A small pinion is needed, 20,000 a year, for the second mesh of a greased servo gear train. It spins freely at up to 3,700 rpm on a fixed hardened axle of 2.0 mm. It is driven by a wheel 1.0 mm thick that is fixed to its lower end, whose hole can be cut to suit. It drives a wheel of 48 teeth, module 0.3, 20 degrees, shift -0.4, at 9.0 mm centres. From the face of the bush it stands on, the driving wheel lies at 0.15 to 1.15 mm and the driven one at 1.75 to 3.25. The next gear on the axle leaves 3.9 mm, of which 0.2 must remain as end play. Torque is 0.060 N m at stall, a quarter of that for long periods.

Twelve teeth of module 0.3 give 4:1 and leave room for the axle. Cut to standard they would be undercut, so they are shifted outward by 0.4. The root circle becomes 3.09 mm, with 0.53 mm of steel left over the bore.

At stall the tooth force is 0.060 / 0.0018 = 33 N, about 1,300 MPa of contact stress, and each tooth works four times as often as the wheel's. So it is 16MnCr5, case-hardened on the teeth.

The length is 3.7 mm. The hob runs along all of it, and the lowest 1.1 mm is turned down to 4.0 mm. This toothed stub stays soft and is pressed into a matching hole in the driving wheel, where its flanks carry the torque; the step at its top seats the wheel. The working teeth are 2.6 mm long and overlap the driven wheel at both ends.

The bore is reamed to 2.03 mm, because pressing closes the thin stub a little. Chamfers of 0.3 mm lead the axle in.

CAD program (CadQuery, mm):

```python
"""First pinion. Its foot is at z = 0, drawn 0.05 above the face of the bush as part of the end play."""

import math
import cadquery as cq


class Gear:
    def __init__(self, module, teeth, shift, tip_d, face, backlash):
        self.module = module
        self.teeth = teeth
        self.shift = shift
        self.tip_d = tip_d
        self.face = face
        self.backlash = backlash  # its teeth are this much thin, most where the output feels it least


class Stub:
    """A pinion's shortened teeth, which are pressed into the broached hole of its wheel."""

    def __init__(self, d, pilot):
        self.d = d
        self.pilot = pilot


LEAD_IN = 0.3
PRESSURE_ANGLE = 20
FIRST_WHEEL = Gear(0.3, 51, -0.45, 15.6, 1.0, 0.06)
FIRST_PINION = Gear(0.3, 12, 0.4, 4.4, 2.6, 0.015)
SMALL_STUB = Stub(4.0, 3.4)
STUB_PROUD = 0.1
BREAK = 0.1
AXLE_D = 2.0
SMALL_PINION_BORE = AXLE_D + 0.03  # the thin stub closes a little in its wheel


def polar(r, angle):
    return r * math.cos(angle), r * math.sin(angle)


def half_tooth(gear, r):
    """Half the angle that a tooth takes up at radius r."""
    angle, pitch_r = math.radians(PRESSURE_ANGLE), gear.module * gear.teeth / 2
    roll = math.acos(min(pitch_r * math.cos(angle) / r, 1))
    thick = gear.module * (math.pi / 2 + 2 * gear.shift * math.tan(angle)) - gear.backlash
    return thick / (2 * pitch_r) + math.tan(angle) - angle - math.tan(roll) + roll


def toothed_outline(gear):
    """Involute teeth with round roots, a little longer than their blank."""
    pitch_r, step = gear.module * gear.teeth / 2, 2 * math.pi / gear.teeth
    root_r, tip_r = pitch_r - gear.module * (1.25 - gear.shift), gear.tip_d / 2 + 0.01
    foot_r = max(pitch_r * math.cos(math.radians(PRESSURE_ANGLE)), root_r + gear.module / 4)
    radii = (foot_r, (foot_r + tip_r) / 2, tip_r)
    outline = cq.Workplane("XY").moveTo(*polar(foot_r, -half_tooth(gear, foot_r)))
    for k in range(gear.teeth):
        rising = [polar(r, k * step - half_tooth(gear, r)) for r in radii]
        falling = [polar(r, k * step + half_tooth(gear, r)) for r in radii[::-1]]
        next_foot = polar(foot_r, (k + 1) * step - half_tooth(gear, foot_r))
        outline = (
            outline.threePointArc(rising[1], rising[2])
            .threePointArc(polar(tip_r, k * step), falling[0])
            .threePointArc(falling[1], falling[2])
            .threePointArc(polar(root_r, (k + 0.5) * step), next_foot)
        )
    return outline.close()


def bored(outside, bore, mouth=BREAK):
    """A turned section: an outside contour from z = 0 up, closed by a bore with chamfered mouths."""
    top, r = outside[-1][1], bore / 2
    return outside + [(r + mouth, top), (r, top - mouth), (r, mouth), (r + mouth, 0)]


def pinion_contour(pinion, stub, wheel_t):
    """The outside of a pinion's blank, from the end of its stub up."""
    seat, r = STUB_PROUD + wheel_t, pinion.tip_d / 2
    top = seat + pinion.face
    return [(stub.d / 2 - BREAK, 0), (stub.d / 2, BREAK), (stub.d / 2, seat), (r, seat), (r, top - BREAK), (r - BREAK, top)]


FIRST_PINION_CONTOUR = pinion_contour(FIRST_PINION, SMALL_STUB, FIRST_WHEEL.face)
section = bored(FIRST_PINION_CONTOUR, SMALL_PINION_BORE, LEAD_IN)

blank = cq.Workplane("XZ").polyline(section).close().revolve(360, (0, 0), (0, 1))
teeth = toothed_outline(FIRST_PINION).extrude(max(z for _, z in section))

result = blank.intersect(teeth)
```
